A switch's main shaft pushes an interlock rod to and fro; this part is the crank between them.

Shaft: 30 mm, with an 8.2 mm hole straight through. At both ends of the hole is a spot face, 16 mm across and 13 mm from the shaft's axis.

Rod: it ends in a clevis with an 8.4 mm slot and a 5.9 mm pin, parallel to the shaft. The pin's centre must lie 30 mm from the shaft's axis, in line with the hole. The clevis jaws reach 8.8 mm round the pin, and the slot is 10 mm deep behind it. As the shaft turns 58°, the angle between rod and hole axis goes from 116° to nearly straight.

Beside it, a bearing flange is 12 mm from the hole's axis.

If someone drives the shaft against the locked rod, the pin sees 2 kN, 27° off square to the hole's axis. It must come off for service. 2,000 a year.

One turned piece does it, in C45: a 14 mm stem ending in a ball, with an M8 shank that goes through the shaft.

The stem's shoulder seats on the spot face, 17 mm from the pin's centre, which sets the 30 mm radius without adjustment. The shank is 36 mm long. It crosses 26 mm of shaft and leaves 10 for a self-locking nut on the far spot face.

Two milled flats make an 8 mm tongue for the 8.4 mm slot. They run 14 mm back from the pin, so the jaws, reaching 8.8 mm, swing freely past the full stem. The 7 mm ball end clears the slot's floor by 3 mm.

Across the stem the jam load is 2 kN x cos 27° = 1.78 kN. At the root of the flats that gives 25 N m on 221 mm³, or 113 MPa. A 1 mm radius eases that corner. The nut's preload keeps the shoulder seated, which spares the thin shank most of the bending.

The model, in build123d:

```python
"""Interlock eye."""

from functools import cache
from math import radians, sin, tan
from build123d import *

SHAFT_D = 30
SPOT_DEPTH = 2
LOCK_EYE_R = 30
CLEVIS_PIN_D = 6
TONGUE_W = 8
ROOT_R = 1
EYE_D = 14
EYE_FLATS = 14
EYE_SEAT, EYE_SHANK = SHAFT_D / 2 - SPOT_DEPTH - LOCK_EYE_R, 36
ORIGIN, SIDES = (0, 0), (-1, 1)


def outline(*corners):
    """A face through corners (u, v), or (u, v, radius) where they are rounded."""
    points, runs = [Vector(c[0], c[1]) for c in corners], []
    for k, (here, corner) in enumerate(zip(points, corners)):
        r = corner[2] if len(corner) > 2 else 0
        a, b = (points[k - 1] - here).normalized(), (points[(k + 1) % len(points)] - here).normalized()
        half = radians(a.get_angle(b)) / 2
        runs.append((here + a * (r / tan(half)), here + (a + b).normalized() * (r / sin(half) - r), here + b * (r / tan(half))) if r else (here,))
    with BuildSketch() as sketch:
        with BuildLine():
            for run, then in zip(runs, runs[1:] + runs[:1]):
                if len(run) == 3:
                    ThreePointArc(*run)
                if (then[0] - run[-1]).length > 1e-6:
                    Line(run[-1], then[0])
        make_face()
    return sketch.sketch


def turned(start, *steps, bore=0, lead=0.5, mouth=0):
    """The half section of a round piece along z: from start, each step is (diameter, up to) and may end in a radius. Both ends are chamfered by lead, the bore by mouth."""
    rim, z = [], start
    for d, to, *radius in steps:
        rim, z = rim + [(d / 2, z), (d / 2, to, *radius)], to
    if lead:
        first, last = rim[0][0], rim[-1][0]
        rim = [(first - lead, start), (first, start + lead), *rim[1:-1], (last, z - lead), (last - lead, z)]
    hole = ((bore / 2 + mouth, z), (bore / 2, z - mouth), (bore / 2, start + mouth), (bore / 2 + mouth, start)) if mouth else ((bore / 2, z), (bore / 2, start))
    return Plane.XZ * outline(*rim, *hole)


def drill(d, *places, plane=Plane.XY, depth=2000):
    """Holes square to a plane, reaching half of depth to each side of it."""
    with Locations(plane), Locations(*places):
        Cylinder(d / 2, depth, mode=Mode.SUBTRACT)


def flat(at, start, to, turn=0):
    """A milled flat so far along x, or turned from that, from the axis of a round piece, with a radius at its roots."""
    beyond = at + SHAFT_D * (1 if at > 0 else -1)
    extrude(Plane.XZ.rotated((0, 0, turn)) * outline((at, start, ROOT_R), (beyond, start), (beyond, to), (at, to, ROOT_R)), SHAFT_D, both=True, mode=Mode.SUBTRACT)


def clevis_tongue(back):
    """Flats and pin hole of an eye at the origin, on a round piece that runs down -z."""
    for side in SIDES:
        flat(side * TONGUE_W / 2, -back, EYE_D)
    drill(CLEVIS_PIN_D, ORIGIN, plane=Plane.YZ)


@cache
def make_interlock_eye():
    with BuildPart() as eye:
        revolve(turned(EYE_SEAT - EYE_SHANK, (8, EYE_SEAT), (EYE_D, 0), lead=0), Axis.Z)
        chamfer(eye.edges().sort_by(Axis.Z)[0], 0.8)
        Sphere(EYE_D / 2)
        clevis_tongue(EYE_FLATS)
    return eye.part


result = make_interlock_eye()
```
